- Holds one slotted optical sensor beside a slide, so that a flag on the carriage passes through it.
- Datum: outer face of a slotted rail (y 0, outward), the sensing line (x 0, along travel), machine bed (z 0), in mm.
- Rail face: z 13.6 to 31.6, with a slot for M3 nuts at z 27.
- Sensor: underside z 17, y 5.7 to 19.3, x −3.5 to 18.5. Its fork, x −3.5 to 3.5, rises to z 32.5; the foot behind is 4 thick. Two M3 × 8 screws come from above at x 9, y 9 and 16.
- A plug enters the sensor from +x.
- The bracket must be screwed on and removed from the front with a straight key.
- Load: the sensor's 3 g and an occasional tug on its lead.
- 1,500 a year, three to a slide.

A single bend turns a flat blank into the seat for rail and sensor, so the bracket is laser-cut DC01, bent to an L and zinc plated.

The sheet is 3 mm thick for the sake of the sensor's screws. They find six turns of M3 thread in the shelf itself, so no loose nuts are needed underneath. The inner core hole, 2.5 mm across at y 9, starts only 2.75 mm from the end of the bend, less than the sheet's thickness, and bending would pull it out of round. So these two holes are left out of the laser-cut blank, and are drilled and tapped from below after bending, before the zinc.

The shelf's top is at z 17 and it reaches out 21 mm, past the sensor's outer side. The inside bend radius of 2 mm ends at y 5, just before the sensor's foot at 5.7, so the foot sits flat.

Two screws, 9 mm apart, hold the upright on the rail and keep it from swivelling. Their holes are at x 7 and 16, beside the fork, where a straight key passes over the low foot. The bracket is 26 mm wide, which covers both holes and the sensor's whole length. Its free corners are rounded to 3 mm.

The model, in CadQuery:

```python
"""Sensor bracket."""

import cadquery as cq

CLEAR = {3: 3.4, 4: 4.5, 5: 5.5}
TRACK_FOOT = 13.6
TRACK_HEIGHT = 18
TRACK_NUT_Z = 27
BRACKET, BRACKET_BEND, BRACKET_FROM, BRACKET_TO, BRACKET_REACH, SHELF_Z, BRACKET_HOLES = 3, 2, -4, 22, 21, 17, (7, 16)
SENSOR_Y = 12.5
SENSOR_HOLE_X = 9
SENSOR_HOLES = 7


def row(count, pitch):
    return [(k - (count - 1) / 2) * pitch for k in range(count)]


SENSOR_SCREWS = [(SENSOR_HOLE_X, SENSOR_Y + y) for y in row(2, SENSOR_HOLES)]

top = TRACK_FOOT + TRACK_HEIGHT
bracket = (
    cq.Workplane("YZ", origin=(BRACKET_FROM, 0, 0))
    .polyline([(0, top), (0, SHELF_Z - BRACKET), (BRACKET_REACH, SHELF_Z - BRACKET), (BRACKET_REACH, SHELF_Z),
               (BRACKET, SHELF_Z), (BRACKET, top)])
    .close()
    .extrude(BRACKET_TO - BRACKET_FROM)
    .edges("|X and <Y and <Z")
    .fillet(BRACKET + BRACKET_BEND)
    .edges(cq.selectors.NearestToPointSelector(((BRACKET_FROM + BRACKET_TO) / 2, BRACKET, SHELF_Z)))
    .fillet(BRACKET_BEND)
    .edges("(|Y and >Z) or (|Z and >Y)")
    .fillet(BRACKET)
)
bracket = (
    bracket.copyWorkplane(cq.Workplane("XZ"))
    .pushPoints([(x, TRACK_NUT_Z) for x in BRACKET_HOLES])
    .hole(CLEAR[3], BRACKET)
    .copyWorkplane(cq.Workplane("XY", origin=(0, 0, SHELF_Z)))
    .pushPoints(SENSOR_SCREWS)
    .hole(3, BRACKET)
)

result = bracket
```
